- Shoe under the tail fin of a vertical-landing drone. It is the aircraft's third foot and meets grass and gravel at every landing.
- The fin is foam (EPO), moulded in two halves that are glued together in its centre plane. Its foot is flat, 7 above the ground and 52 long. Seen from below it is rounded in front, up to 12 wide, and 6 wide at its rear edge.
- The fin's rear edge is nearly upright. At 100 above the ground the fin is about 115 long.
- A rod antenna 5 thick lies in the centre plane. Its lower end is 21 above the ground and 21 ahead of the foot's rear edge, and it rises forward, 42° from upright.
- A slot crosses the foot from side to side, from 13 to 33 ahead of the foot's rear edge and 6.1 deep.
- Worst load: 260 N upward, in a hard landing on this foot alone. The aircraft may still be sliding forward.
- The shoe may stand out up to 5 beyond the foot in front and behind, but not to the sides, where it would catch grass.
- 600 a year.

Foam would wear away on gravel, so the foot gets a hard shoe of ABS. It is glued up from two cheeks of 4 mm ABS and, between them, a 2 mm plate of glass-epoxy (FR4): 10 in all, about the foot's mean width. The shape of each lies in one side view, so all three are water-jet-cut from sheet and need no tool. A laser would melt the edges of ABS this thick and give off hydrogen cyanide.

Left 10 wide all along, the shoe would stand out at the sides, where it would catch grass: by 2 a side at the foot's rear edge, and by up to 5 at its square front corners. So before it is glued on, its sides are sanded in a jig to flats just inside the foot's outline, over the front 10 and the rear 17.

The shoe is 55 long and 7 high. Its top covers the full length of the foot, so the landing load enters the foam over all of it. That alone is not enough: 260 N on about 460 mm² is 0.57 MPa, and EPO foam crushes at about 0.2 MPa. A tenon 20 long and 6 high fills the slot and sets the shoe in its place. It can't take the push of a sliding landing: at a friction of 0.5 that is 130 N, and the tenon's rear face of 56 mm² passes only about 11 N to the foam. The foot's glue would have to hold the rest in shear, at about 0.26 MPa, which is too much for the foam as well.

So the shoe has a keel that carries both loads up into the fin. It is the glass-epoxy plate, which rises from between the cheeks to 100 above the ground, both ahead of the antenna and behind it, and adds about 20 g. At every height it keeps at least 8 from the fin's front and rear edges, measured level. A slot 8 wide, open at the top, clears the antenna and ends 4 beyond its lower end. The plate is laid in with the antenna before the fin is closed, and glued between its halves over about 5200 mm² a side. The fin's designer is asked for the room: a recess 1 deep in each half, to the plate's outline. Landing load and push together, 290 N, then put a mean of 0.03 MPa of shear into the foam. They act about 62 below the middle of the glued area and, at the shoe's rear end, 41 behind it. That twists the plate by 19 N m and brings the shear to about 0.13 MPa at its lower rear corner. Ahead of the antenna's lower end the plate is 23 wide, measured square across. Even alone that part would bend at only about 60 MPa. Behind the antenna's lower end the plate is 9 wide and is stressed most, at about 130 MPa. FR4 bears about 300.

The front edge slopes back by 8 over its height, so that it rides over stones. The lower corners are rounded to 3.

CAD program (FreeCAD, mm):

```python
"""Skid, drawn from the side: x runs aft from the tenon's front edge, y up from the ground, z across the shoe.

A station is the distance aft of the aircraft's nose tip; the foot's rear edge is at station 1053.
Two ABS cheeks are glued to the glass-epoxy keel plate between them; they are drawn as one piece with it.
"""

import FreeCAD as App
import Part
from FreeCAD import Vector

SKID_T, SKID_TOP, SKID_TENON = 10, 7, (1020, 1040, 13)  # the shoe's width; the height of its top; its tenon's two stations and top
SKID = [(1000, SKID_TOP), (1008, 0), (1055, 0), (1055, SKID_TOP), *((SKID_TENON[k], z) for k, z in ((1, SKID_TOP), (1, SKID_TENON[2]), (0, SKID_TENON[2]), (0, SKID_TOP)))]
FOOT = [(1000, 1), (1004, 3.2), (1012, 5.6), (1034, 5.5), (1055, 2.7)]  # station and half width of the flats, just inside the foot's outline
KEEL_T, KEEL = 2, [(1010, SKID_TOP - 1), (1045, SKID_TOP - 1), (1045, 100), (948, 100)]  # the plate's thickness; station and height of its corners above the shoe
ROD_ANTENNA, ANTENNA_SLOT = ((1032, 21), (961, 100)), 8  # its lower end, and where it passes the keel's top; the slot's width


def prism(points, direction):
    """The closed polygon through the points, extruded."""
    return Part.Face(Part.makePolygon(points + points[:1])).extrude(direction)


shoe = prism([Vector(s - SKID_TENON[0], z, 0) for s, z in SKID], Vector(0, 0, SKID_T))
bottom_corners = [e for e in shoe.Edges if abs(e.CenterOfMass.y) < 0.01 and abs(e.CenterOfMass.z - SKID_T / 2) < 0.01]
shoe = shoe.makeFillet(3, bottom_corners)

# the sides are sanded to the foot's outline
outline = [Vector(s - SKID_TENON[0], -1, SKID_T / 2 + way * half) for way in (-1, 1) for s, half in FOOT[::-way]]
shoe = shoe.common(prism(outline, Vector(0, 20, 0)))

# the keel, with its slot for the antenna
keel_z = (SKID_T - KEEL_T) / 2
keel = prism([Vector(s - SKID_TENON[0], z, keel_z) for s, z in KEEL], Vector(0, 0, KEEL_T))
low, high = [Vector(s - SKID_TENON[0], z, keel_z) for s, z in ROD_ANTENNA]
beyond = high + (high - low)  # the slot runs out through the keel's top
along = (high - low).normalize() * (ANTENNA_SLOT / 2)
side = Vector(-along.y, along.x, 0)
slot_end = Part.Arc(low + side, low - along, low - side).toShape()
slot_sides = Part.makePolygon([low - side, beyond - side, beyond + side, low + side])
slot = Part.Face(Part.Wire([slot_end] + slot_sides.Edges)).extrude(Vector(0, 0, KEEL_T))
keel = keel.cut(slot)

result = shoe.fuse(keel).removeSplitter()
Part.show(result)
```
